A joint of a robot arm stands on this ring: it sits on the joint's gear and is held to the fixed face of the base or of the joint before.

Datum: that fixed face and the joint's axis.
- Fixed face: centring rim 111 mm inside, 5.5 mm high; ten M5 threads on a 97 mm circle at 30, 60, 90, 120, 153, 210, 240, 270, 300 and 330°; a radial M3 locating tip at 0°, 2.5 mm up.
- Once the joint stands there, tools reach these threads only from the side.
- Gear: face at 12 mm, 80 mm across; eight M6 threads on 64 mm, 15° either side of each quarter.
- Wire tube's flange: 38 mm across, seated at 3 mm, with four M3 screws on 29 mm; its hub is 21 mm.
- An elastic band covers 5.5 to 12.3 mm, and a fixed seal runs at 12.6 to 13.5 mm, both on 111 mm.
- Fixed steel begins at 14 mm.
- Load: 280 N m, twisting or tilting.
- 1,000 a year.

Since tools come only from the side, the ring is a spool: a 6.5 mm flange, a 5 mm gap for a thin spanner, and a 2 mm lip for band and seal. It is turned, and ten keyholes are then milled. Hexagon heads with 9 mm washers pass the 10 mm eyes; a 10° turn brings the screws into 5.5 mm slots. Head and washer are 4.5 mm high and fit the gap.

Ten M5 screws at 6 kN hold 10 × 6,000 × 0.15 × 0.0485 = 436 N m by friction. Eight M6 at 9 kN hold 346 N m on the gear. Both exceed 280 N m.

A washer bears on only about 29 mm² beside its slot, so 210 MPa. Aluminium 6061 yields near 275 MPa; 7075 leaves a real margin.

The middle lies 0.3 mm back, so that only the land round the screws bears. The locating tip enters a blind hole in the flange's edge. An open notch would break the face and the band's seat.

CAD program (build123d, mm):

```python
"""Large output ring."""

from math import cos, hypot, radians, sin
from types import SimpleNamespace as Sizes
from build123d import *

SHOULDER_STEP = 140.5
WRIST_STEP = 102.5
PITCH = {2: 0.4, 2.5: 0.45, 3: 0.5, 4: 0.7, 5: 0.8, 6: 1, 8: 1.25}
CLEAR = {2: 2.4, 2.5: 2.9, 3: 3.4, 4: 4.5, 5: 5.5, 6: 6.6, 8: 9, 10: 11}
WELL = {3: 6.5, 4: 8, 5: 9.5, 6: 11}  # counterbores
SPIGOT = 0.05
LEAD = 0.5  # lead-in chamfers
POINT = 0.3  # a drill's point, in diameters
FLANGE = 6.5
LIP = 2
BAND_SEAT = 0.8
COVER_WALL = 1
COVER_PROUD = 0.5
BOLT_ANGLES = (30, 60, 90, 120, 153, 210, 240, 270, 300, 330)  # one stands out of step, so that a flange goes on one way only
CLOCK_Z = 2.5
CLOCK_BORE = (3.3, 3.5)  # a keyhole flange takes the tip in a blind hole, which leaves its face and the band's seat whole
CAPTIVE_WASHER = {3: (6, 0.5), 5: (9, 1)}  # bridges the slot and still passes the eye


def keyhole_flange(**sizes):
    f = Sizes(**sizes)
    f.top, f.band = FLANGE + f.gap + LIP, FLANGE + f.gap + BAND_SEAT
    f.cover = f.r + COVER_PROUD - COVER_WALL
    f.thread = f.length - CAPTIVE_WASHER[f.screw][1] - FLANGE + 1.6 * PITCH[f.screw]
    return f


BASE_FACE = keyhole_flange(name="Large", r=58.5, spigot=55.5, bolts=48.5, neck=42.5, gap=5, screw=5, length=16, eye=10, twist=10)
ELBOW_FACE = keyhole_flange(name="Elbow", r=49, spigot=46.5, bolts=40, neck=34.5, gap=5, screw=5, length=16, eye=10, twist=12)
ARM_FACE = keyhole_flange(name="Upper arm", r=44, spigot=41.5, bolts=35, neck=29.5, gap=5, screw=5, length=16, eye=10, twist=13)
WRIST_FACE = keyhole_flange(name="Wrist", r=38, spigot=35.5, bolts=30.5, neck=26.5, gap=3.5, screw=3, length=12, eye=7, twist=12)
MOTOR_LEAD = 110
READER_LEAD = 240
SOLENOID_ANGLE = 330
TRUNK_HOLES, BRANCH_HOLES = {"power": (1.9, 4.2), "bus": (-2.6, 2)}, {"power": (1.6, 3), "bus": (-1.9, 2)}  # in the grommets: place and bore
TUBE_FLANGE_T = 3
RING_PILOT = 1.5
FACE_RELIEF = 0.3
ARM_DRIVE = Sizes(name="Arm", front=20, web=55, web_end=69, iron=(75.5, 96.5), coil=4.5, rear=102.5, seat=105, top=113, spring=1.5,
                  gear_size=25, flexspline=31.75, spline=42.5, wave_w=14, clip=(11.45, 1.2), seal=16, carrier=27, carrier_screws=22.5,
                  bearing="6805", journal=12.5, inner_ring=14.4, bearing_r=18.5, bearing_w=7, shaft_ring=(12.1, 1.2, 1.75), shaft_bore=9, rotor_seat=14,
                  tube_d=15.875, tube_wall=1.6, tube=7.5, tube_bearing=("6702", 8.4, 10.5), tube_hub=10.5, tube_screws=14.5, tube_flange=19, grommet=6.5,
                  neck=14.3, hub=15, hub_ring=(14.6, 1.5, 2.3), disc=(46.5, 30.5, 0.6, 1.5, 0.85), washer=23.5, star_root=19, star_arm=(5, 5), pin=32,
                  ring=20, posts=35, spacers=38, board=44, ratio=121, speed=150, peak=207)
WRIST_DRIVE = Sizes(name="Wrist", front=17.5, web=41, web_end=53, iron=(59, 79), coil=4, rear=84.5, seat=86, top=93, spring=1.5,
                    gear_size=17, flexspline=21.6, spline=30, wave_w=9, clip=(6.7, 1), seal=10.5, carrier=20, carrier_screws=15.5,
                    bearing="6802", journal=7.5, inner_ring=8.95, bearing_r=12, bearing_w=5, shaft_ring=(7.2, 1.2, 1.75), shaft_bore=5.5, rotor_seat=9,
                    tube_d=10.2, tube_wall=1.2, tube=5, tube_bearing=("6700", 5.7, 7.5), tube_hub=7.5, tube_screws=10.5, tube_flange=15, grommet=4,
                    neck=8.9, hub=10, hub_ring=(9.6, 1.2, 1.75), disc=(31.7, 20.4, 0.4, 1.1, 0.6), washer=16, star_root=13.5, star_arm=(3.6, 3), pin=21.5,
                    ring=14, posts=27.5, spacers=28, board=34, ratio=101, speed=180, peak=34)
ARM_DRIVE.sockets = {"J1": (21, 0, 90), "J3": (30, -10, 90), "J2": (2, 27, 0), "J4": (9, -11, 0), "J5": (-14.5, 17, 180),
                     "J6": (*polar(34, SOLENOID_ANGLE - 15), 0), "J7": (*polar(32, READER_LEAD), 0), "J8": (13, 18, 0)}
WRIST_DRIVE.sockets = {"J1": (17, 6, 90), "J3": (17, -5, 90), "J2": (-14, 6, 270), "J4": (-14, -5, 270), "J5": (*polar(20, MOTOR_LEAD), 180),
                       "J6": (*polar(24, SOLENOID_ANGLE - 15), 0), "J7": (*polar(22, READER_LEAD), 0)}
LARGE = Sizes(name="Large", drive=ARM_DRIVE, out=BASE_FACE, side=BASE_FACE, r=60, centre=79, rim=(112.5, 143.5), blend=5, room=53.5, standoffs=50,
              gear=48, gear_screw=4, gear_screws=12, gear_circle=53.5, race=40, out_screw=6, out_circle=32, stator=42.5, rotor=26,
              plate_screw=5, plate_screws=48.5, rated=140)
ELBOW = Sizes(name="Elbow", drive=ARM_DRIVE, out=ELBOW_FACE, side=ARM_FACE, r=50, centre=79, rim=(100.5, 133.5), blend=6, room=46, standoffs=42,
              gear=42.5, gear_screw=3, gear_screws=20, gear_circle=45.5, race=33, out_screw=6, out_circle=27, stator=35, rotor=21.5,
              plate_screw=4, plate_screws=41, rated=87)
WRIST = Sizes(name="Wrist", drive=WRIST_DRIVE, out=WRIST_FACE, side=WRIST_FACE, r=39, centre=61, rim=(92.5, 109.5), blend=5, room=35.5, standoffs=31.5,
              gear=30, gear_screw=3, gear_screws=8, gear_circle=34, race=25, out_screw=4, out_circle=20.5, stator=25, rotor=15,
              plate_screw=3, plate_screws=31, rated=24)
LARGE.face, ELBOW.face, WRIST.face = SHOULDER_STEP - LARGE.centre, 62, WRIST_STEP - WRIST.centre
LARGE.holes, ELBOW.holes, WRIST.holes = TRUNK_HOLES, BRANCH_HOLES, BRANCH_HOLES
OUT_SCREWS = [quarter + a for quarter in range(0, 360, 90) for a in (-15, 15)]
TUBE_SCREWS = 4


def polar(r, angle):
    return r * cos(radians(angle)), r * sin(radians(angle))


def ring_of(r, angles):
    """Points on a circle: at these angles, or so many evenly spaced astride the x axis."""
    if isinstance(angles, int):
        angles = [(k + 0.5) * 360 / angles for k in range(angles)]
    return [polar(r, a) for a in angles]


def from_below(points, z):
    return [Pos(x, y, z) * Rot(180, 0, 0) for x, y in points]


def from_side(r, angle, z):
    return Rot(0, 0, angle) * Pos(r, 0, z) * Rot(0, 90, 0)


def chamfered(profile):
    """Corners (r, z); a third number is that corner's chamfer."""
    out = []
    for before, (r, z, *size), after in zip(profile[-1:] + profile, profile, profile[1:] + profile[:1]):
        for a, b, *_ in (before, after) if size else ():
            share = size[0] / hypot(a - r, b - z)
            out.append((r + (a - r) * share, z + (b - z) * share))
        if not size:
            out.append((r, z))
    return out


def half_section(profile):
    with BuildSketch(Plane.XZ) as sketch:
        Polygon(*chamfered(profile), align=None)
    return sketch.sketch


def turned(profile):
    with BuildPart() as part:
        revolve(half_section(profile), Axis.Z)
    return part.part


def cut_at(places, tool):
    with Locations(*places):
        add(tool, mode=Mode.SUBTRACT)


def drill(places, d, depth, blind=False):
    cut_at(places, turned([(0, 0), (d / 2, 0), (d / 2, -depth), (0, -depth - POINT * d * blind)]))


def counterbore(places, d, well, depth):
    drill(places, CLEAR[d], depth)
    drill(places, WELL[d], well)


def bar(points, r):
    """A slot's outline: round-ended bars from point to point."""
    with BuildSketch() as sketch:
        for a, b in zip(points, points[1:]):
            SlotCenterPoint(((a[0] + b[0]) / 2, (a[1] + b[1]) / 2), b, 2 * r)
    return sketch.sketch


def spool(f):
    """The outside of a keyhole flange: the flange, the spanner's gap and the band's lip."""
    r = f.spigot - SPIGOT
    return [(r, 0, LEAD), (r, FLANGE), (f.neck, FLANGE), (f.neck, FLANGE + f.gap), (r, FLANGE + f.gap)]


def clock_bore(f):
    return [from_side(f.spigot - SPIGOT, 0, CLOCK_Z)]


def keyholes(f):
    with BuildSketch() as slots:
        for a in BOLT_ANGLES:
            add(bar([polar(f.bolts, a), polar(f.bolts, a + f.twist)], CLEAR[f.screw] / 2))
    extrude(slots.sketch, FLANGE, mode=Mode.SUBTRACT)
    drill(from_below(ring_of(f.bolts, [a + f.twist for a in BOLT_ANGLES]), 0), f.eye, FLANGE)
    drill(clock_bore(f), *CLOCK_BORE, blind=True)


def output_ring_profile(m):
    d, f = m.drive, m.out
    return [(d.tube_hub + 0.25, TUBE_FLANGE_T), (d.tube_flange, TUBE_FLANGE_T), (d.tube_flange, FACE_RELIEF, 0.3), (f.neck - 1.5, FACE_RELIEF), (f.neck - 1, 0),
            *spool(f), (f.spigot - SPIGOT, f.top), (m.race, f.top, 0.3), (m.race, f.top - RING_PILOT), (d.tube_hub + 0.25, f.top - RING_PILOT)]


m = LARGE

with BuildPart() as part:
    revolve(half_section(output_ring_profile(m)), Axis.Z)
    keyholes(m.out)
    counterbore(from_below(ring_of(m.out_circle, OUT_SCREWS), 0), m.out_screw, m.out_screw + 0.5, m.out.top)
    drill(from_below(ring_of(m.drive.tube_screws, TUBE_SCREWS), 0), 3, m.out.top)

result = part.part
```
